Inside the heel of a telescopic boom, a hydraulic cylinder pushes the first stage out. This pin anchors the cylinder's rod.

- Rod eye: bore 40 mm, 165.3 mm wide, centred in the boom.
- The pin is carried in two cheek plates, 12.7 mm thick, with 40 mm bores; their outer faces are 205.4 mm apart.
- Load: up to 29 kN, square to the pin, reversing with each stroke.
- It must neither turn nor walk out, and must still come out after years in wet, dusty air.
- Holding parts may stand on the cheeks' outer faces.
- 40 a year.

Bending decides the material. With the load spread over the eye, the moment at mid-length is 14.5 kN × (96.4 − 41.3) mm = 0.8 kN m. On a 40 mm section that is 127 MPa, which quenched and tempered 42CrMo4 carries easily. The pin is turned with stock left for grinding, induction hardened, ground, and hard chromed against wear and rust; it measures 39.9 mm over the chrome.

It is 212.75 mm long, 7.35 mm more than the width over the cheeks, and the excess stands out at one side. Over that length a flat is milled 15 mm from the axis. A 6.35 mm plate with a D-shaped hole, bolted to the cheek, takes the flat and stops the pin turning; 1 mm is left for float.

Each end has an M12 hole, 26 mm deep. The bolts hold large washers that keep the pin in. With a washer off, the same thread takes a puller. Chamfers of 1 mm lead the pin through the bores.

The model, in build123d:

```python
"""Boom pin."""

from functools import cache
from build123d import *

T5 = 4.76
T6 = 6.35
T13 = 12.7
LEAD_IN = 1
LEG_PIN, BOOM_PIN, MAIN_PIN = 35, 40, 50
PIN_PLAY, PIN_FLOAT, PIN_TAP = 0.1, 1, 26
PIN_FLAT = {LEG_PIN: 11, BOOM_PIN: 15, MAIN_PIN: 15}
FLAG_REACH = {"Pin flag": 42, "Long flag": 65}
PIN_COLLAR = 6
LEG_HALF = 90
FOOT_PIN, LEG_ROD_PIN, LEG_RAM_PIN = (915, 2), (828, 2), (-40, 144)
LUG_HALF = 64
LUFF_BASE = (240, 668)
LUFF_LUG_HALF = 48
BOOM_Z = 235
PAD_GAP = 10
BEAM_T = (T6, T5, T5)
BEAM_W = tuple(180 - 2 * sum(BEAM_T[:k]) - 2 * k * PAD_GAP for k in range(3))
LUFF_ROD_PIN = (288, 52)
HEEL_PIN_X = 105
STAGE_OFF = 40


def outline(*corners, on=Plane.XY):
    """A closed outline; a corner (x, y, r) is rounded."""
    with BuildSketch(on) as sketch:
        Polygon(*[corner[:2] for corner in corners], align=None)
        for x, y, r in (corner for corner in corners if len(corner) > 2 and corner[2]):
            fillet(sketch.vertices().sort_by_distance((x, y, 0))[0], r)
    return sketch.sketch


def panel(x0, x1, y0, y1, r=0, on=Plane.XY):
    return outline((x0, y0, r), (x1, y0, r), (x1, y1, r), (x0, y1, r), on=on)


def level(z):
    return Plane.XY.offset(z)


def block(x0, x1, y0, y1, z0, z1, r=0, mode=Mode.ADD):
    extrude(panel(x0, x1, y0, y1, r, level(z0)), amount=z1 - z0, mode=mode)


def spun(*profile, on=Plane.XY, mode=Mode.ADD):
    """Revolves corners (r, z) about the normal of a plane."""
    section = Plane(on.origin, x_dir=on.x_dir, z_dir=-on.y_dir)
    revolve(outline(*profile, on=section), Axis(on.origin, on.z_dir), mode=mode)


PINS = {"Leg pin": (LEG_PIN, LEG_HALF, "Pin flag", {(0, 0): 0, LEG_ROD_PIN: 180, FOOT_PIN: 225}),
        "Leg cylinder pin": (LEG_PIN, LUG_HALF, "Pin holder", {LEG_RAM_PIN: 270}),
        "Boom pin": (BOOM_PIN, BEAM_W[0] / 2 + T13, "Long flag", {(HEEL_PIN_X, BOOM_Z - STAGE_OFF): 90}),
        "Luff base pin": (MAIN_PIN, LUFF_LUG_HALF, "Long flag", {LUFF_BASE: 180}),
        "Main pin": (MAIN_PIN, BEAM_W[0] / 2 + T13, "Pin holder", {(0, 0): 45, LUFF_ROD_PIN: 90})}


def pin_flat(name):
    """Where a pin's flat begins and ends."""
    grip = 2 * PINS[name][1]
    return grip, grip + T6 + PIN_FLOAT


def pin_body(name):
    """A pin with a tapped hole in each end, for the bolt of a keeper or for a puller."""
    (d, _, plate, _), (start, end) = PINS[name], pin_flat(name)
    r, length = (d - PIN_PLAY) / 2, end if plate in FLAG_REACH else end + PIN_COLLAR
    spun((6, 0), (r - LEAD_IN, 0), (r, LEAD_IN), (r, length - LEAD_IN), (r - LEAD_IN, length), (6, length),
         (6, length - PIN_TAP), (0, length - PIN_TAP), (0, PIN_TAP), (6, PIN_TAP))
    block(PIN_FLAT[d], d, -d, d, start, end, mode=Mode.SUBTRACT)


@cache
def make_boom_pin():
    with BuildPart() as pin:
        pin_body("Boom pin")
    return pin.part


result = make_boom_pin()
```
